Design the cover for a kettle's spout tip. It should lie shut by its own weight, be pushed open by tipping and by the stream, and always fall shut when the kettle stands level.

Datum is the hinge pin, 1.6 mm thick and 12 mm long under its head, with x pointing outward over the spout. In the shut position x slopes 5° downward. The lip is an oval of about 21 x 15.5 mm, centred 14 mm from the pin. It stands 1.9 mm above the pin near the hinge and 2.8 mm at the far end.

The pin runs in a knuckle 7 mm wide and 1.7 mm in radius. From it a leaf falls away behind the hinge at 53° to the horizontal, and is the only thing to stop against. Measured along and square to that slope, the leaf's upper face lies 1.26 mm below the pin's axis at 2 mm behind it, and the spout's back 2.3 mm below. Steam and boiling water; 200,000 a year.

Weight is the only thing that shuts this part, and steam and water surround it, so it is plain 304 stainless sheet, 0.5 mm thick. A dome and a hood are drawn together, then trimmed.

The dome is 28 x 22 mm, which overlaps the lip all round. Its rim hangs below the lip's edge, so the cover can't slide off sideways.

The hood is 9 mm wide outside and 8 mm inside, and covers the knuckle with 0.5 mm at each side. Its sides are the ears. Their 1.8 mm holes are pierced in line and stay loose on the pin, so nothing binds.

Behind the pin the hood ends in a tail that reaches 1.1 mm below the axis. It lands on the leaf after 61.5° of opening. The dome's weight is then still on the spout's side of the pin, so the cover falls shut when the kettle is level.

CAD program (CadQuery, mm):

```python
"""Flap, about the hinge pin. The dome lies towards -x, so x runs opposite to the brief's."""

import cadquery as cq

THIN = 0.5  # sheet thickness
PIN_D = 1.6
PIN_HOLE = PIN_D + 0.2
FLAP_X, FLAP_L, FLAP_W, FLAP_H, FLAP_EDGE = -15.5, 28, 22, 4.8, 1.5
HOOD_R, HOOD_W, HOOD_L, EAR_R = 2.5, 9, 10, 2.1  # the flap's tail covers the knuckle; its sides are the ears
FLAP_RIM, TAIL = 0.4, 1.1  # rim above the pin; the tail reaches below it, and lands squarely on the lug when the flap is open
LUG_W = 7
UP = (True, True, False)


def flap_dome(inset=0):
    a, b = FLAP_L / 2 - inset, FLAP_W / 2 - inset
    crown, edge = (0, FLAP_H - inset), (a, FLAP_EDGE - inset / 2)
    drop = crown[1] - edge[1]
    dome = (
        cq.Workplane("XZ")
        .moveTo(*crown)
        .radiusArc(edge, (a**2 + drop**2) / (2 * drop))  # level at the crown
        .lineTo(a, -2 * HOOD_R)
        .lineTo(0, -2 * HOOD_R)
        .close()
        .revolve(360, (0, 0), (0, 1))
        .edges(cq.selectors.NearestToPointSelector((0, 0, edge[1])))
        .fillet(FLAP_EDGE - inset)
    )
    oval = cq.Matrix([[1, 0, 0, 0], [0, b / a, 0, 0], [0, 0, 1, 0], [0, 0, 0, 1]])
    return cq.Workplane(obj=dome.val().transformGeometry(oval)).translate((FLAP_X, 0, 0))


def flap_form(inset=0):
    """The untrimmed flap as a solid: the dome and the hood over the knuckle."""
    r = HOOD_R - inset
    return (
        cq.Workplane("XZ")
        .moveTo(-HOOD_L, r)
        .lineTo(0, r)
        .radiusArc((r, 0), r)
        .lineTo(r, -2 * HOOD_R)
        .lineTo(-HOOD_L, -2 * HOOD_R)
        .close()
        .extrude(HOOD_W / 2 - inset, both=True)
        .edges("not |Y")
        .filter(lambda e: e.Center().x > 1 - HOOD_L and e.Center().z > 1 - 2 * HOOD_R)
        .fillet(2.5 * THIN - inset)
        .union(flap_dome(inset))
    )


def cross_cylinder(radius):
    return cq.Workplane("XZ").circle(radius).extrude(FLAP_W / 2, both=True)


outline = (
    cq.Workplane("XY", origin=(FLAP_X, 0, FLAP_RIM))
    .box(2 * FLAP_L, FLAP_L, FLAP_H, centered=UP)
    .union(cross_cylinder(EAR_R))
    .union(cq.Workplane("XY", origin=(HOOD_R, 0, -TAIL)).box(HOOD_R, FLAP_W, HOOD_R, centered=UP))
)
lug_gap = cq.Workplane("XY", origin=(0, 0, -TAIL - HOOD_R)).box(2 * HOOD_R, LUG_W + 0.6, HOOD_R, centered=UP)

flap = (
    flap_form()
    .cut(flap_form(THIN))
    .intersect(outline)
    .cut(lug_gap)
    .cut(cross_cylinder(PIN_HOLE / 2))
)

result = flap
```
